A drone's rod antenna sits on a horizontal boom, a tube 8 mm across, that must hang below two upright ribs. Positions in mm from the boom's axis, (x inboard,z up); the boom runs fore and aft.

- The ribs' inner faces are 20 mm apart, and their lower edges are at z 73. M3 bolts pass through both at (3,79) and (3,102).
- Between the ribs, keep clear of a 6 mm spacer at (18,79) and a 5.7 mm screw head at (18,102).
- The boom with its rods weighs about 30 g, centred 17 mm ahead of the ribs' middle. A hard landing makes that 5 N. The boom is fixed for good.
- A cable clip, 2.4 mm thick under the screw's head, is held on the front by a 2.9 x 9.5 thread-forming screw at (5,20.5).
- The piece must not disturb a 915 MHz antenna.
- Light rain, vibration. 4,000 a year.

The antenna rules out metal, so this is a glass-filled nylon moulding. It is a channel about 117 mm long and 18 mm wide, as deep as the 20 mm between the ribs. A 2 mm floor and thin side walls make it stiff for little weight, and two cross ribs stop the walls from spreading below the bolts.

Bosses for the two M3 bolts run the full 20 mm, so tightening squeezes solid plastic and not the open channel. The channel's edge stays 2 mm clear of the spacer beside it.

At the foot a sleeve, also 20 mm long, holds the boom. It steadies the boom against the weight ahead of it. Its bore tapers from 8.65 to 8.2 mm, which gives draft and leaves a gap for adhesive. A cored boss at the front takes the clip's screw.

Everything is drawn along the boom's direction, so a two-plate mould needs no slides.

The part in CadQuery (millimetres):

```python
"""Boom hanger. A channel between the ribs that carries the rod antenna; the boom's axis is z, forward from the rear rib's inner face, and y is up (the brief's z).
Places among the constants are measured on the aircraft, where the boom is at (-193, 146)."""

import math
import cadquery as cq

FINE_DRAFT = 0.6
WALL = 2
M3_CLEAR = 3.2
PILOT = {1.6: 1.3, 2.2: 1.8, 2.9: 2.4}  # for thread-forming screws
RIB_GAP = 20
RIB_TOP = 257
HIGH_Z = 248
LOW_Z = 225
HANGER_X = 190
HANGER_W, HANGER_MID, BOOM_X, BOOM_Z = 18, -189, -193, 146
COAX_CLIP_AT = (-188, 166.5)
BOOM_D = 8


def drafted(w, h, r, at, start, end, draft=FINE_DRAFT):
    """A rounded oblong carried from one height to another, narrowing on the way."""
    inset = abs(end - start) * math.tan(math.radians(draft))
    base = cq.Sketch().rect(w, h).vertices().fillet(r).reset()
    tip = cq.Sketch().rect(w - 2 * inset, h - 2 * inset).vertices().fillet(r - inset).reset()
    return (
        cq.Workplane("XY", origin=(at[0], at[1], start))
        .placeSketch(base, tip.moved(cq.Location(cq.Vector(0, 0, end - start))))
        .loft(ruled=True)
    )


def bosses(places, d, start, end, draft=FINE_DRAFT):
    """Round bosses or cored holes, d across at their start."""
    tip = d / 2 - abs(end - start) * math.tan(math.radians(draft))
    cone = cq.Solid.makeCone(
        d / 2, tip, abs(end - start), cq.Vector(0, 0, 0), cq.Vector(0, 0, end - start)
    )
    return (
        cq.Workplane("XY", origin=(0, 0, start))
        .pushPoints(places)
        .eachpoint(lambda loc: cone.moved(loc), useLocalCoordinates=True)
    )


def within(origin, points):
    return [(x - origin[0], y - origin[1]) for x, y in points]


low, high, x = -5, RIB_TOP - BOOM_Z, HANGER_MID - BOOM_X
at, bolts = (x, (low + high) / 2), within((BOOM_X, BOOM_Z), [(-HANGER_X, HIGH_Z), (-HANGER_X, LOW_Z)])
clip = within((BOOM_X, BOOM_Z), [COAX_CLIP_AT])

room = drafted(HANGER_W - 2 * WALL, high - low - 2 * WALL, 2, at, 0, RIB_GAP - WALL).cut(
    bosses([(0, 0)], BOOM_D + 2 * WALL + 0.2, RIB_GAP, 0)
)

hanger = (
    drafted(HANGER_W, high - low, 4, at, 0, RIB_GAP)
    .union(bosses([(0, 0)], BOOM_D + 2 * WALL + 0.6, 0, RIB_GAP))
    .cut(room)
    .union(bosses(bolts, 7, RIB_GAP, 0))
    .union(bosses(clip, 6.4, RIB_GAP - 1, RIB_GAP - 9.5))
    .cut(bosses(clip, PILOT[2.9] + 0.05, RIB_GAP, RIB_GAP - 7.8))
)
for y in (28, 54):  # stiffeners
    hanger = hanger.union(drafted(HANGER_W - WALL, 1.8, 0.3, (x, y), RIB_GAP - 1, 6))
hanger = hanger.cut(bosses([(0, 0)], BOOM_D + 0.65, 0, RIB_GAP)).cut(
    bosses(bolts, M3_CLEAR + 0.4, 0, RIB_GAP)
)

result = hanger
```
